- Job: hold a quadcopter's pack, serve as its landing foot, and carry a search ring on four cords.
- Datum: frame centre at ground level, y forward, mm. The frame's underside is at z 39.
- Pack: 45 x 136 x 24, 286 g, may swell. It goes in and out from behind by hand, on 1.5 foam, held by a 12 wide strap.
- Frame: M3 bolts from below at (±30, ±10), (±30, ±48); 4.4 pilot holes at (30, 29), slotted, and (-30, -29).
- Cord clips at (±30, ±30), z 20; each parts at 20 N.
- A plug holder, 47.4 wide, fills y -84 to -65 down to z 29.4. Its bolts at (±12.5, -70) must be reachable from below.
- Leads run forward above the pack. Sensors begin at y 58.
- It lands 1.66 kg on farmland. 10 a year.

A trough open at the rear does all three jobs. It is printed in PLA, floor down, with a 3.6 mm floor to land on and 2 mm walls. Flanges 107 mm long stiffen the walls and take the eight bolts. The bolt-head recesses open outward, so a driver gets in past the walls.

The pack slides under two ledges, 0.3 mm above it, to a stop 21 mm high; the leads pass over that. Its rear end stands 1 mm proud, so the strap presses it onto the stop. The strap's tails loop round bars between slots in the walls. Windows of 20 x 14 mm let finger and thumb push the pack out.

The cord eyes are 4.5 mm holes in lugs 5 mm thick, with 2.75 mm of material round them. At 20 N the shear is 20 / (2 x 2.75 x 5) = 0.7 MPa.

The floor has no holes. Two of 6.5 mm would admit a straight driver to the plug holder's bolts, but they would stay open in flight, under the pack and behind its foam, which ends at y -62. On farmland a stiff stalk or a sharp stone could then come up the 5.1 mm to the pack and pierce a cell, which may then burn. Instead a bent 2 mm hex key reaches these bolts from below once the pack is out. It goes in through the open rear, where its short arm, 16 to 18 mm long, has 29.4 - 3.6 = 25.8 mm between floor and holder. Its long arm sticks out behind and swings about 100° between the walls; a hexagon needs 60°.

The part in FreeCAD (millimetres):

```python
"""Battery tray. Open behind, where the pack slides in. The aircraft lands on its closed floor, which shields the pack. Above the pack stays a gap for leads and air."""

import math
import FreeCAD as App
import Part
from FreeCAD import Vector

SIDES = (1, -1)
ROTORS = {1: (1, 1), 2: (-1, -1), 3: (-1, 1), 4: (1, -1)}  # number: its quadrant; 1 and 2 turn anticlockwise
TRAY_H = 39
FRAME_CLEAR = 3.6  # ISO 273 coarse, for the bolts that pass several printed layers
BOLT_ROOM = 7.6
FIT = 0.3
LEAD_IN = 0.5
ROOT_BOLTS = ((30, 10), (30, 48))
PEG_H = 3
PILOT_HOLE = 4.4
PILOT_D = PILOT_HOLE - 2 * FIT
TRAY_PILOTS = ((30, 29), (-30, -29))
BATTERY_L = 136
BATTERY_H = 24
TRAY_W, TRAY_WALL, TRAY_FLOOR, TRAY_REAR, TRAY_CHAMFER, TRAY_CORNER = 52, 2, 3.6, -84, 2, 4
TRAY_STOP_H, TRAY_STOP_T, TRAY_STOP_R = 21, 3, 7
LINER_T = 1.5
BATTERY_REAR = TRAY_REAR - 1  # the pack stands proud, so that the strap presses it onto the stop
TRAY_FRONT = BATTERY_REAR + BATTERY_L + TRAY_STOP_T
Z_BATTERY = TRAY_FLOOR + LINER_T
LEDGE_W, LEDGE_FROM, LEDGE_TO = 6, -62, 40
FLANGE_X, FLANGE_L, FLANGE_T = 35, 107, 4
STRAP_W = 12
STRAP_Z = 10.5
STRAP_BAR_Y, STRAP_BAR_L, STRAP_SLOT = -66, 6, (3, STRAP_W + 1)
EYE_X, EYE_Y, EYE_Z, EYE_D, EYE_T = 30, 30, 20, 4.5, 5
GRIP_Y, GRIP_Z, GRIP_WINDOW = -45, 15, (20, 14)


def fourfold(*points):
    """Plan positions of the front right quadrant, in all four."""
    return [(sx * x, sy * y) for x, y in points for sx, sy in ROTORS.values()]


def peg(d):
    """Stands on z = 0, with a chamfered tip."""
    pin = Part.makeCylinder(d / 2, PEG_H)
    return pin.makeChamfer(LEAD_IN, [max(pin.Edges, key=lambda e: e.CenterOfMass.z)])


def prism(points, y_from, y_to):
    """Profile of (x, z) points, extruded along y."""
    outline = Part.makePolygon([Vector(x, y_from, z) for x, z in points + points[:1]])
    return Part.Face(outline).extrude(Vector(0, y_to - y_from, 0))


def head_room(x, y):
    """Slot from a bolt outward past the flange."""
    r = BOLT_ROOM / 2
    out = math.copysign(1, x)
    end = out * (FLANGE_X + r)
    a, b = Vector(x, y - r, 0), Vector(x, y + r, 0)
    arc = Part.Arc(a, Vector(x - out * r, y, 0), b).toShape()
    lines = Part.makePolygon([b, Vector(end, y + r, 0), Vector(end, y - r, 0), a])
    return Part.Face(Part.Wire([arc] + lines.Edges)).extrude(Vector(0, 0, seat))


seat, inner, side = TRAY_H - FLANGE_T, TRAY_W - 2 * TRAY_WALL, TRAY_W / 2
foot, roof, eye_r = seat - (FLANGE_X - side), Z_BATTERY + BATTERY_H + FIT, FLANGE_X - EYE_X

tray = prism([(side, TRAY_H), (-side, TRAY_H), (-side, TRAY_CHAMFER), (-side + TRAY_CHAMFER, 0),
              (side - TRAY_CHAMFER, 0), (side, TRAY_CHAMFER)], TRAY_REAR, TRAY_FRONT)
tray = tray.makeChamfer(TRAY_CORNER, [e for e in tray.Edges
                                      if abs(e.CenterOfMass.y - TRAY_REAR) < 0.01 and abs(e.CenterOfMass.z - TRAY_H) < 0.01])

# flanges for the frame bolts, which also stiffen the walls
flanges = prism([(FLANGE_X, TRAY_H), (-FLANGE_X, TRAY_H), (-FLANGE_X, seat), (-side, foot), (side, foot), (FLANGE_X, seat)],
                -FLANGE_L / 2, FLANGE_L / 2)
tray = tray.fuse(flanges)

# eyes for the clips of the coil ring's cords
knee = EYE_Z - eye_r * math.tan(math.pi / 8)
toe = knee - (FLANGE_X - side)
for s in SIDES:
    y = s * EYE_Y - EYE_T / 2
    lugs = prism([(FLANGE_X, seat), (-FLANGE_X, seat), (-FLANGE_X, knee), (-side, toe), (side, toe), (FLANGE_X, knee)],
                 y, y + EYE_T)
    lugs = lugs.makeFillet(eye_r, [e for e in lugs.Edges if abs(e.CenterOfMass.z - knee) < 0.01])
    for t in SIDES:
        lugs = lugs.cut(Part.makeCylinder(EYE_D / 2, EYE_T, Vector(t * EYE_X, y, EYE_Z), Vector(0, 1, 0)))
    tray = tray.fuse(lugs)

tray = tray.cut(Part.makeBox(inner, BATTERY_L, TRAY_H, Vector(-inner / 2, BATTERY_REAR, TRAY_FLOOR))).removeSplitter()
tray = tray.makeChamfer(2 * LEAD_IN, [e for e in tray.Edges
                                      if abs(e.CenterOfMass.y - TRAY_REAR) < 0.01 and abs(e.CenterOfMass.z - TRAY_FLOOR) < 0.01])

# the leads to the nose pass over the front stop
notch = Part.makeBox(inner, TRAY_STOP_T, TRAY_H, Vector(-inner / 2, TRAY_FRONT - TRAY_STOP_T, TRAY_STOP_H))
notch = notch.makeFillet(TRAY_STOP_R, [e for e in notch.Edges if e.BoundBox.YLength > 1])
tray = tray.cut(notch)

# ledges keep the pack down on its foam
for s in SIDES:
    x = s * (inner - LEDGE_W) / 2 - LEDGE_W / 2
    tray = tray.fuse(Part.makeBox(LEDGE_W, LEDGE_TO - LEDGE_FROM, TRAY_WALL, Vector(x, LEDGE_FROM, roof)))
tray = tray.removeSplitter()

for x, y in fourfold(*ROOT_BOLTS):
    tray = tray.cut(Part.makeCylinder(FRAME_CLEAR / 2, TRAY_H, Vector(x, y, 0)))
    tray = tray.cut(head_room(x, y))  # room for the heads, open outward

# a bar in each wall for the strap, and windows where finger and thumb push the pack out
for s in SIDES:
    y = STRAP_BAR_Y + s * (STRAP_BAR_L + STRAP_SLOT[0]) / 2
    tray = tray.cut(Part.makeBox(2 * FLANGE_X, *STRAP_SLOT,
                                 Vector(-FLANGE_X, y - STRAP_SLOT[0] / 2, STRAP_Z - STRAP_SLOT[1] / 2)))
window = Part.makeBox(2 * FLANGE_X, *GRIP_WINDOW,
                      Vector(-FLANGE_X, GRIP_Y - GRIP_WINDOW[0] / 2, GRIP_Z - GRIP_WINDOW[1] / 2))
window = window.makeFillet(5, [e for e in window.Edges if e.BoundBox.XLength > 1])
tray = tray.cut(window)

for x, y in TRAY_PILOTS:
    tray = tray.fuse(peg(PILOT_D).translated(Vector(x, y, TRAY_H)))

result = tray.removeSplitter()
Part.show(result)
```
